- Ties the two long aprons of a dining table together, so that they can't bow apart or inwards, and helps to support the top.
- The aprons' inner faces are 706 mm apart. They are 100 mm deep, with their upper edges level with the top's underside, which is the datum.
- Each apron offers two holes for 10 x 40 mm dowels, at 34 and 66 mm below the datum.
- At mid-length, a vertical 10 x 40 mm dowel must stand 14 mm above the datum to centre the removable top.
- Should stay out of sight behind the aprons.
- Worst load: 800 N downwards at mid-length.
- Two per table, 120 a year.

I fill the 706 mm gap with a plain mahogany rail, 32 mm thick and 85 mm deep. Its upper edge is level with the aprons, and its lower edge stays 15 mm above theirs, out of sight.

Bending is greatest at the middle, exactly where the centring dowel needs its bore. The load gives 800 x 706 / 4 = 141 Nm, and with the bore taken out the stress is about 5 MPa, which is low for mahogany.

That bore is 10.1 mm wide and 27 mm deep, so the dowel stands out by 14 mm with 1 mm spare below. Each end has two holes, 10.1 mm wide and 21 mm deep, for dowels that also stop the rail from twisting. The long edges are eased by 2 mm. The rail is sawn to length and drilled.

CAD program (OpenSCAD, mm):

```openscad
// Cross rail.

$fn = 96;

DOWEL_D = 10;
DOWEL_L = 40;
GLUE = 0.1;
DOWEL_HOLE = [DOWEL_D + GLUE, DOWEL_L / 2 + 1];
LEG_Y = 350;
BLOCK = 92;
APRON_T = 38;
SETBACK = 5;
EASE_R = 2;
APRON_OUT = BLOCK / 2 - SETBACK - APRON_T / 2;  // leg's axis to the middle of the apron
INNER_Y = LEG_Y + APRON_OUT - APRON_T / 2;
RAIL_H = 85;
RAIL_T = 32;
RAIL_DOWELS = [34, 66];
LOCATE = 14;  // a dowel glued into the middle of each cross rail stands so far into the top, where it stays dry
SIDES = [-1, 1];
eps = 0.01;

// A hole down from the origin; it ends in the drill's point.
module drill(d, depth) {
    point = d / 2 / tan(59);
    rotate_extrude()
        polygon([[0, eps], [d / 2, eps], [d / 2, -depth], [0, -depth - point]]);
}

module rail() {
    difference() {
        rotate([90, 0, 90])
            linear_extrude(2 * INNER_Y, center = true)
                offset(r = EASE_R)
                    offset(delta = -EASE_R)
                        translate([-RAIL_T / 2, -RAIL_H])
                            square([RAIL_T, RAIL_H]);

        for (s = SIDES, down = RAIL_DOWELS)
            translate([s * INNER_Y, 0, -down])
                rotate([0, s * 90, 0])
                    drill(DOWEL_HOLE[0], DOWEL_HOLE[1]);

        drill(DOWEL_HOLE[0], DOWEL_L - LOCATE + 1);
    }
}

rail();
```
